Needed: the end fitting that joins an anti-roll arm to its drop link on a small racing truck. Measure along the arm from the anti-roll bar's axis, in mm.

- The arm ends in a shoulder at 46, with an M3 stud 6 mm long beyond it
- Drop link ball centred at 70, 7 mm wide across its faces, held from both sides
- Bolt: M3 × 16, with a locknut 4 mm high
- The link's eye is 9.5 mm across and its shank 6.5 mm thick; it hangs down and leans up to 32° toward the bar
- Load 8.6 N, reversing
- Wet and gritty
- 40 a year

Bolt and nut leave at most 12 mm of grip. I make the cheeks 11 mm across, so the bolt passes fully through its nut. With a 7.05 mm slot each cheek is 2 mm thick, ample for 8.6 N.

The part starts as 12 mm aluminium bar, turned and tapped. Slot and cheek flats are then milled with it standing in a collet. The flats begin 5 mm before the bolt, which gives its head and nut a square seat.

The slot's floor lies 11 mm behind the ball. At 32° the shank needs 6 tan 32° + 3.25 / cos 32° = 7.6 mm there, so it swings free. The thread is 7 mm deep, 1 mm more than the stud, so the arm's shoulder seats first. Chamfers at the slot's mouth guide the ball in.

The model, in FreeCAD:

```python
"""Sway clevis."""

import FreeCAD as App
import Part
from FreeCAD import Vector

M3_CLOSE = 3.1
PITCH = {2: 0.4, 3: 0.5, 4: 0.7}
BALL_L = 7
SWAY_ARM_L = 70
SLOT_W = BALL_L + 0.05
SLOT_LEAD = 0.5
CLEVIS_D, CLEVIS_W, CLEVIS_FROM, CLEVIS_SLOT, CLEVIS_CHEEK, CLEVIS_END, CLEVIS_R = 12, 11, 46, 59, 65, 75, 2
Y = Vector(0, 1, 0)
Z = Vector(0, 0, 1)


def circles_at(shape, z):
    return [e for e in shape.Edges if abs(e.CenterOfMass.z - z) < 0.01]


def hole(d, depth, mouth, out=Z):
    return Part.makeCylinder(d / 2, depth, Vector(*mouth), -out)


def lead_in_slot(floor, end):
    """A slot along x that takes a pivot ball, with both edges of its mouth chamfered."""
    w = SLOT_W / 2
    over = 1
    half = [(w, floor), (w, end - SLOT_LEAD), (w + SLOT_LEAD + over, end + over)]
    points = [Vector(-7, y, z) for y, z in half] + [Vector(-7, -y, z) for y, z in reversed(half)]
    return Part.Face(Part.makePolygon(points + points[:1])).extrude(Vector(14, 0, 0))


def tapped(d, depth, mouth, out=Z):
    """A blind thread, with its tap drill three pitches deeper."""
    return [hole(d, depth, mouth, out), hole(d - PITCH[d], depth + 3 * PITCH[d], mouth, out)]


SWAY_STUD = 6

clevis = Part.makeCylinder(CLEVIS_D / 2, CLEVIS_END - CLEVIS_FROM, Vector(0, 0, CLEVIS_FROM))
clevis = clevis.makeChamfer(1.5, circles_at(clevis, CLEVIS_FROM))
clevis = clevis.makeFillet(CLEVIS_R, circles_at(clevis, CLEVIS_END))
clevis = clevis.cut(lead_in_slot(CLEVIS_SLOT, CLEVIS_END))
for y in (-7, CLEVIS_W / 2):
    clevis = clevis.cut(Part.makeBox(14, 7 - CLEVIS_W / 2, CLEVIS_END - CLEVIS_CHEEK, Vector(-7, y, CLEVIS_CHEEK)))
clevis = clevis.cut(hole(M3_CLOSE, CLEVIS_D, (0, CLEVIS_D / 2, SWAY_ARM_L), Y))
for drill in tapped(3, SWAY_STUD + 1, (0, 0, CLEVIS_FROM), -Z):
    clevis = clevis.cut(drill)

result = clevis.removeSplitter()
Part.show(result)
```
